Under each rotor of the drone sits a speed controller in a round housing, and this part closes that housing from below. The controller, 56 x 40 mm, is bonded to the middle of its inner face and has hardly any other way to lose its heat. It passes 18 A in hover and 63 A for seconds.

The housing's end is 89 mm across, with an inside radius of 41.5 mm. Four M3 threads lie on a 39.5 mm radius, at 45° to the controller's long side. Air has to enter here on its way up through the motor, and rain that runs down through the motor has to leave. Nothing limits the depth below, but weight at the arm's end matters. Quantity: 360 a year.

The cover doubles as the heat sink, so it is aluminium 6061-T6: a laser-cut disc, 5 mm thick, with fins milled into its underside.

Eight fins, 2 mm thick and 3 mm high, stand 4 mm apart. They cover a band 44 mm wide, just over the controller's 40 mm, since fins farther out would add weight away from the heat. Their sides add about 4,000 mm² to the disc's 6,200 mm². Whether that is enough in a long hover is to be tested.

Outside the band only a 2 mm plate remains. It holds the four 3.4 mm screw holes and six 7 mm vents, in a row of three on each side, 33 mm from the centreline. The vents lie beside the controller and inside the housing's wall, so they let air in and water out without being blocked by either.

The model, in build123d:

```python
"""Housing cover. The speed controller's heat sink: it is bonded on z = 0, the fins point down."""

import math
from build123d import *

M3_CLEAR = 3.4
POD_D = 89
COVER_SCREW_R = 39.5
COVER_T = 2
FIN_H = 3
FIN_GAP = 4
FIN_PITCH = 6
FIN_GAPS = 7
COVER_VENTS = [(x, s * 33) for x in (-12, 0, 12) for s in (1, -1)]  # cooling air and drains, beside the fins
COVER_VENT_D = 7


def polar(r, degrees, across=0):
    a = math.radians(degrees)
    return r * math.cos(a) - across * math.sin(a), r * math.sin(a) + across * math.cos(a)


COVER_SCREWS = [polar(COVER_SCREW_R, a) for a in range(45, 360, 90)]
DOWN = (Align.CENTER, Align.CENTER, Align.MAX)

with BuildPart() as cover:
    Cylinder(POD_D / 2, COVER_T + FIN_H, align=DOWN)
    with BuildSketch(Plane.XY.offset(-COVER_T)):
        with GridLocations(0, FIN_PITCH, 1, FIN_GAPS):
            Rectangle(POD_D + 2, FIN_GAP)
        with Locations([(0, s * (FIN_PITCH * (FIN_GAPS + 1) / 2 - FIN_GAP / 2 + POD_D / 4)) for s in (1, -1)]):
            Rectangle(POD_D + 2, POD_D / 2)
    extrude(amount=-FIN_H, mode=Mode.SUBTRACT)
    with Locations(COVER_SCREWS):
        Cylinder(M3_CLEAR / 2, 20, mode=Mode.SUBTRACT)
    with Locations(COVER_VENTS):
        Cylinder(COVER_VENT_D / 2, 20, mode=Mode.SUBTRACT)

result = cover.part
```
